Give the cart's deck an edge that takes knocks and hides what hangs below. Heights are down from the underside of the deck plate.

The plate is 5052 aluminium, 5 mm thick, 775 × 476 mm with corners of 50 mm radius. The rim joins its underside and should look like one piece with it. Beneath the plate are ribs 20 mm deep and cable clips 19 mm deep; the ribs' ends come to within 16 mm of the plate's edge. The pad under the mast, 10 mm thick, comes to 7.5 mm from the edge at the leading end. A laser scanner looks out under the deck, and its top is at 25 mm, so nothing may hang lower.

Door frames and trolleys strike the edge; reckon with 200 N inward at its lowest point. Hands grip it from below. The cart is made 200 times a year.

The depth has a narrow window: more than 20 mm to cover ribs and clips, less than 25 mm to stay out of the scanner's view. I take 21 mm.

The rim is a strip of 5052, the plate's own alloy, so the two weld together. It is cut by laser and rolled at four corners to the plate's 50 mm radius, with one seam at the trailing end. Its outside is flush with the plate. Powder coating alone would not hide the joint, so this is welded all round from outside and ground flush before coating; inside, the mast's pad leaves a torch only 4.5 mm. Once ground flush, the weld is only as thick as it is deep, so it must go right through the 3 mm wall: the rim's upper outer edge is bevelled first, and the weld fills the bevel.

With a 3 mm wall, 200 N at the lower edge gives 4.2 N m at the weld. A door frame may strike at a single point, from which the load spreads at about 45° to either side, so some 42 mm of the weld carries it. That is 67 MPa, below the 90 MPa or so at which weld-softened 5052 yields. The lower edges are rounded by 0.3 mm for the hands that grip them.

CAD program (FreeCAD, mm):

```python
"""Deck rim. z is up from its lower edge; the underside of the deck plate is at z = 21."""

import FreeCAD as App
import Part
from FreeCAD import Vector

BUTT_GAP = 0.01  # the ends of a hoop are clamped together for TIG welding
EDGE_BREAK = 0.3  # on the cut edges that a hand meets; a piece "as_cut" is its blank
BODY_L, BODY_W, CORNER_R = 775, 476, 50
DECK_T = 5
DECK_EDGE = 26
RIM_T = 3
as_cut = False


def rounded_box(length, width, radius, height):
    box = Part.makeBox(length, width, height, Vector(-length / 2, -width / 2, 0))
    return box.makeFillet(radius, [e for e in box.Edges if e.BoundBox.ZLength > height / 2])


height = DECK_EDGE - DECK_T
rim = rounded_box(BODY_L, BODY_W, CORNER_R, height)
rim = rim.cut(rounded_box(BODY_L - 2 * RIM_T, BODY_W - 2 * RIM_T, CORNER_R - RIM_T, height))
if as_cut:  # the seam is still open
    rim = rim.cut(Part.makeBox(4 * RIM_T, BUTT_GAP, height, Vector(BODY_L / 2 - 2 * RIM_T, -BUTT_GAP / 2, 0)))
else:
    rim = rim.makeFillet(EDGE_BREAK, [e for e in rim.Edges if e.CenterOfMass.z < 0.001])

result = rim
Part.show(result)
```
